- Joins a small servo motor to a strain wave gearbox at the front of a robot's wrist. The gearbox's input sits directly on the motor's shaft, with no coupling to forgive an offset.
- Datum: the motor's mounting face, distances forward. Motor: 30 mm pilot, 2.5 mm long, four M4 clearance holes on 46 mm, screws from behind. An O-ring in its face, 33 mm inside, needs a flat to seal on.
- Gearbox: mounting face at 12 mm, 86 mm flange, rear pilot of 58 mm reaching back 4 mm, eight M4 clearance holes on 76 mm. An O-ring in its face, 62 mm inside, needs a flat to seal on.
- Wrist: front face at 4 mm, 86 mm across, with a 64 mm bore 5 mm deep and M4 threads on the gearbox's circle.
- The tool axis is zeroed by a gauge with a 4 mm pin in this part's rim, at 8 mm, opposite the motor's leads and midway between two of the gearbox's screws.
- 33 N m at peak. 200 a year.

Everything hangs on motor and gearbox sharing one axis. The part is a plain ring, so it is turned from 6061, and its 30 and 58 mm pilots are bored in one chucking.

- The 58 mm bore is 4.3 mm deep, so the gearbox's 4 mm pilot never bottoms before the faces meet.
- Behind it, 7.7 mm of metal remains for the motor's four M4 threads. They run right through, past both O-rings, so thread locker on the screws must keep the gearbox's grease in.
- The rim is 86 mm across and 8 mm thick, flush with wrist and gearbox. Its front face is flat for the gearbox's O-ring, and the spigot's rear face for the motor's.
- A 64 mm spigot, 4 mm long, centres the whole in the wrist's 5 mm deep bore.
- Eight clearance holes let the gearbox's long screws pass straight into the wrist. They clamp all three parts together: 33 N m on eight screws at 38 mm radius is 110 N each.
- The 4 mm gauge hole enters the rim by 4 mm.

The model, in FreeCAD:

```python
"""Motor flange."""

import math
import FreeCAD as App
import Part
from FreeCAD import Vector

BEHIND = Vector(-1, 0, 0)
UP = Vector(0, 0, 1)
DOWN = Vector(0, 0, -1)


def polar(radius, angle):
    return radius * math.cos(math.radians(angle)), radius * math.sin(math.radians(angle))


def bolt_circle(height, diameter, count, first=0.0):
    return [Vector(*polar(diameter / 2, first + 360 * k / count), height) for k in range(count)]


CLEARANCE = {3: 3.4, 4: 4.5, 5: 5.5, 6: 6.6, 8: 9, 10: 11, 12: 13.5, 16: 18}
PILOT_PLAY = 0.04
GAUGE_PIN = 4
MOTOR_PILOT, MOTOR_PCD = 30, 46
REDUCER_PCD, REDUCER_SCREWS, REDUCER_BACK = 76, 8, 4
FLANGE_PILOT = 58

WRIST_NOSE = 86
SPACER_THICK, SPACER_SPIGOT, SPACER_PILOT = 8, 64, 4
GAUGE_DEPTH = 4
SPACER_GAUGE = Vector(-WRIST_NOSE / 2, 0, SPACER_PILOT + SPACER_THICK / 2)


def turned(profile):
    """Revolves (diameter, height) corners about z."""
    points = [Vector(diameter / 2, 0, height) for diameter, height in profile]
    face = Part.Face(Part.makePolygon(points + points[:1]))
    return face.revolve(Vector(0, 0, 0), Vector(0, 0, 1), 360)


def drilled(places, outward, diameter, depth, above=0):
    """Cutters that go in from each place, against the outward direction."""
    return [Part.makeCylinder(diameter / 2, depth + above, place + outward * above, outward * -1) for place in places]


SPACER_TOP = SPACER_PILOT + SPACER_THICK
SPACER_SECTION = [(MOTOR_PILOT + 1, 0), (SPACER_SPIGOT - 1, 0), (SPACER_SPIGOT - PILOT_PLAY, 0.5), (SPACER_SPIGOT - PILOT_PLAY, SPACER_PILOT), (WRIST_NOSE, SPACER_PILOT), (WRIST_NOSE, SPACER_TOP), (FLANGE_PILOT + 1, SPACER_TOP),
                  (FLANGE_PILOT, SPACER_TOP - 0.5), (FLANGE_PILOT, SPACER_TOP - REDUCER_BACK - 0.3), (MOTOR_PILOT, SPACER_TOP - REDUCER_BACK - 0.3), (MOTOR_PILOT, 0.5)]

case_screws = bolt_circle(SPACER_TOP, REDUCER_PCD, REDUCER_SCREWS, 180 / REDUCER_SCREWS)
motor_screws = bolt_circle(0, MOTOR_PCD, 4, 45)

flange = turned(SPACER_SECTION)
holes = drilled(case_screws, UP, CLEARANCE[4], SPACER_THICK)
holes += drilled(motor_screws, DOWN, 4, SPACER_TOP)
holes += drilled([SPACER_GAUGE], BEHIND, GAUGE_PIN, GAUGE_DEPTH, above=1)
flange = flange.cut(holes)

result = flange
Part.show(result)
```
